- Quantity: 300 a year, one per robot.
- Job: the strut between two pivots in a parallelogram that keeps a robot's tool level.
- Datum: the first pivot's centre. The second lies 1,250 mm away.
- An eye at each end, already designed: its shoulder lies 130 mm from the pivot, with a 44.7 mm spigot, 45 mm long, pointing at the other eye. The neck is 56 mm wide.
- Load along the axis: up to 45 kN, pull or push, when the arm runs onto a stop. Much less in work.
- It moves with the arm, so mass counts.
- Dust and wash-down.

The strut fills the space between the eyes' shoulders: 1,250 − 2 × 130 = 990 mm. A tube fits over the spigots and puts its metal where it resists buckling.

A 45 mm bore leaves 0.15 mm all round for adhesive. Each bond covers π × 45 × 45 = 6,360 mm² and sees 7 MPa at 45 kN. With a 5 mm wall the tube is 55 mm outside, close to the eyes' necks.

In 6061-T6 the stress is 45,000 / 785 = 57 MPa. Buckling over the full 1,250 mm between pivots starts at π² × 69,000 × 248,000 / 1,250² = 108 kN, 2.4 times the load.

The tube is bought drawn, with its bore held to 45 ± 0.15 mm: an extruded one can vary by more than the 0.3 mm that the spigot leaves. It is sawn to 990 mm, +0/−1, because a longer one would hold the eyes too far apart in the jig. It is painted outside only, with the ends plugged, so that the adhesive grips bare metal. It has no holes or threads; the exact distance between pivots is set in a jig while the adhesive cures.

The part in CadQuery (millimetres):

```python
"""Rear rod. z runs along it from the first eye's shoulder, which lies 130 mm from the first pivot's centre."""

import cadquery as cq

LINK_LENGTH = 1250
ROD_TUBE = (55, 5)
EYE_NECK = 130

centres = LINK_LENGTH

tube = (
    cq.Workplane("XY")
    .circle(ROD_TUBE[0] / 2)
    .circle(ROD_TUBE[0] / 2 - ROD_TUBE[1])
    .extrude(centres - 2 * EYE_NECK)
)

result = tube
```
